We need the floor of a portable shuttle launcher's frame, 2,000 a year, used indoors. Datum: floor level, x forward, y sideways, z up. The top face is at z 55.

- Pan bearing housing at x −10: 40 mm spigot through the floor, 69 mm flange on top, four M5 on a 58 mm circle at 45°.
- Pan motor bracket: M4 at x −73 and −49, y ±34.
- Battery strap: M4 at x −110, y ±83.
- Side plates, 2 mm, inner faces y ±54: locating tabs at x −151 to −141 and 1 to 10; M4 from below at x −70 and −12, y ±66.
- Rubber feet: M6 studs at x 22, y ±82.
- Side covers: M4 at x −36, z 69, seats at y ±108.
- Handle bracket: M5 at y ±32, z 75, seat at x −161.5.
- Rear cover starts at z 86. Road wheels turn outside y ±101 behind x −83.

On its stand the machine hangs from the pan housing's flange. With someone leaning on it, 200 N and 17 N m pass there.

Walls, drives, covers and handle bolt to this piece in four directions, so one bent sheet gives all the seats without welding. I use 3 mm DC01, laser-cut and bent at 3 mm radius. At 2,000 a year a stamping die wouldn't pay.

The pan moment comes in through four M5 screws, 41 mm apart. The worst lean is along a diagonal, where a single screw is pulled against the one 58 mm across, with 17/0.058 = 293 N. The 200 N hang on all four, so a screw takes up to about 340 N. How far the sheet gives there is to be tested.

A rear flange ends at z 85, under the cover, and takes the handle bracket. Two 18 mm side tabs take the covers, and a front apron stands up to z 93. Beside the road wheels the plate narrows to y ±94.

Fourteen holes take clinch nuts, eight M4 and six M5, so screws go in from one side and a repair doesn't wear out a thread in thin sheet. The slots for the side plates have 0.2 mm play all round. The edges are tumbled before powder coating.

The two foot holes are cut at 5 mm and tapped M6 after coating. A plain 6 mm hole, once coated, would be too tight for an M6 stud, and in a looser hole the floor would sink down the stud under the machine's weight, because the only nut sits on top of the floor. So the thread carries the floor, and the nut locks the stud. A foot seldom comes out, so here three turns of thread in the 3 mm sheet will do.

The part in CadQuery (millimetres):

```python
"""Base."""

from math import cos, radians, sin
import cadquery as cq

WALL = 2.5  # of the mouldings
SHEET = 2
PLATE = 3
M4_CLEAR = 4.5
M6_TAP = 5  # for the feet's studs: tapped after coating, as the thread carries the floor
CLINCH = {4: (5.4, 7.9, 2), 5: (6.4, 8.7, 2)}  # self-clinching nuts: hole, body, height
MODULE = 1
SIDES = (-1, 1)  # right, left
ARCH_Y = 98.5
SHELL_SCREW = (-36, 69)
SHELL_TAB_Y = 108
COVER_LOW = 86
FOOT_AT = (22, 82)
BRACKET_LOW = 85
BRACKET_FOOT_X, BRACKET_SCREW = -161.5, (32, 10)
BASE_Z, BASE_BACK, BASE_FRONT, APRON_H = 52, 52, 48, 38
BASE_TOP = BASE_Z + PLATE
FRAME_Y = 54  # inner faces of the side plates
FRAME_OUT = FRAME_Y + SHEET
FOOT_SCREW_X, FOOT_SCREW_Y, FRAME_TABS, TAB_PLAY = (-70, -12), 66, [(-151, -141), (1, 10)], 0.2
BATTERY_AT = (-110, 0)
STRAP_SCREW_Y = 83
PAN_X = -10
HOUSING_D = 40
HOUSING_PCD = 58
PAN_TEETH = 85
PAN_PINION = 17
STEPPER_X = PAN_X - MODULE * (PAN_TEETH + PAN_PINION) / 2
SADDLE_SCREW = (12, 34)


def polar(r, angle, u=0, v=0):
    return u + r * cos(radians(angle)), v + r * sin(radians(angle))


X, Y, Z = cq.Vector(1, 0, 0), cq.Vector(0, 1, 0), cq.Vector(0, 0, 1)
HOUSING_HOLES = [polar(HOUSING_PCD / 2, 45 + 90 * k, PAN_X) for k in range(4)]
SADDLE_HOLES = [(i * SADDLE_SCREW[0], side * SADDLE_SCREW[1]) for i in SIDES for side in SIDES]
PLATE_SCREWS = [(x, side * FOOT_SCREW_Y) for side in SIDES for x in FOOT_SCREW_X]
BASE_SCREWS = [(STEPPER_X + x, y) for x, y in SADDLE_HOLES] + [(BATTERY_AT[0], side * STRAP_SCREW_Y) for side in SIDES]


def both(half):
    """An outline's corners from those on its +v side."""
    return half + [(c[0], -c[1], *c[2:]) for c in reversed(half)]


def tab(middle, out, width, t, height, r=3):
    """A plain flange whose tip stands height above the inside face. middle is that of the sheet's edge on this face."""
    c = cos(radians(45))
    return (
        cq.Workplane(cq.Plane(middle, out, out.cross(Z)))
        .workplane(offset=-width / 2)
        .moveTo(0, 0)
        .threePointArc((t * c, t - t * c), (t, t))
        .lineTo(t, height)
        .lineTo(2 * t, height)
        .lineTo(2 * t, t)
        .threePointArc((2 * t * c, t - 2 * t * c), (0, -t))
        .close()
        .extrude(width)
        .faces(">Z")
        .edges(cq.selectors.ParallelDirSelector(out))
        .fillet(r)
    )


back, front, narrow, wide = BRACKET_FOOT_X + 2 * PLATE, BASE_FRONT - 2 * PLATE, ARCH_Y - WALL - 2, SHELL_TAB_Y - 2 * PLATE
plan = both([(front, 54, 10), (28, 87, 20), (6, 99, 20), (-10, wide, 20), (-64, wide, 5), (-74, narrow, 5), (-143, narrow, 14), (-149, 62, 3), (back, 58, 2)])

floor = cq.Workplane("XY", origin=(0, 0, BASE_Z))
base = floor.polyline([(x, y) for x, y, r in plan]).close().extrude(PLATE)
for x, y, r in plan:
    base = base.edges(cq.selectors.NearestToPointSelector((x, y, BASE_Z + PLATE / 2))).fillet(r)

base = base.union(tab((back, 0, BASE_TOP), -X, 2 * BASE_BACK, PLATE, COVER_LOW - 1 - BASE_TOP))
base = base.union(tab((front, 0, BASE_TOP), X, 88, PLATE, APRON_H, 6))
for side in SIDES:
    base = base.union(tab((SHELL_SCREW[0], side * wide, BASE_TOP), Y * side, 18, PLATE, SHELL_SCREW[1] + 8 - BASE_TOP))

# round holes through the plate
for d, centres in (
    (CLINCH[4][0], BASE_SCREWS),
    (CLINCH[5][0], HOUSING_HOLES),
    (M6_TAP, [(FOOT_AT[0], side * FOOT_AT[1]) for side in SIDES]),
    (HOUSING_D + 0.4, [(PAN_X, 0)]),
    (30, [(STEPPER_X, 0)]),
    (M4_CLEAR, PLATE_SCREWS),
):
    base = base.cut(cq.Workplane("XY", origin=(0, 0, BASE_Z)).pushPoints(centres).circle(d / 2).extrude(PLATE))

# slots for the tabs of the side plates
for x0, x1 in FRAME_TABS:
    base = base.cut(
        cq.Workplane("XY", origin=(0, 0, BASE_Z))
        .pushPoints([((x0 + x1) / 2, side * (FRAME_Y + FRAME_OUT) / 2) for side in SIDES])
        .rect(x1 - x0 + 2 * TAB_PLAY, SHEET + 2 * TAB_PLAY)
        .extrude(PLATE)
    )

# clinch nuts in the side tabs and the back flange
base = base.cut(
    cq.Workplane("XZ", origin=(0, SHELL_TAB_Y, 0))
    .pushPoints([SHELL_SCREW])
    .circle(CLINCH[4][0] / 2)
    .extrude(2 * SHELL_TAB_Y)
)
base = base.cut(
    cq.Workplane("YZ", origin=(BRACKET_FOOT_X, 0, 0))
    .pushPoints([(side * BRACKET_SCREW[0], BRACKET_LOW - BRACKET_SCREW[1]) for side in SIDES])
    .circle(CLINCH[5][0] / 2)
    .extrude(PLATE)
)

result = base
```
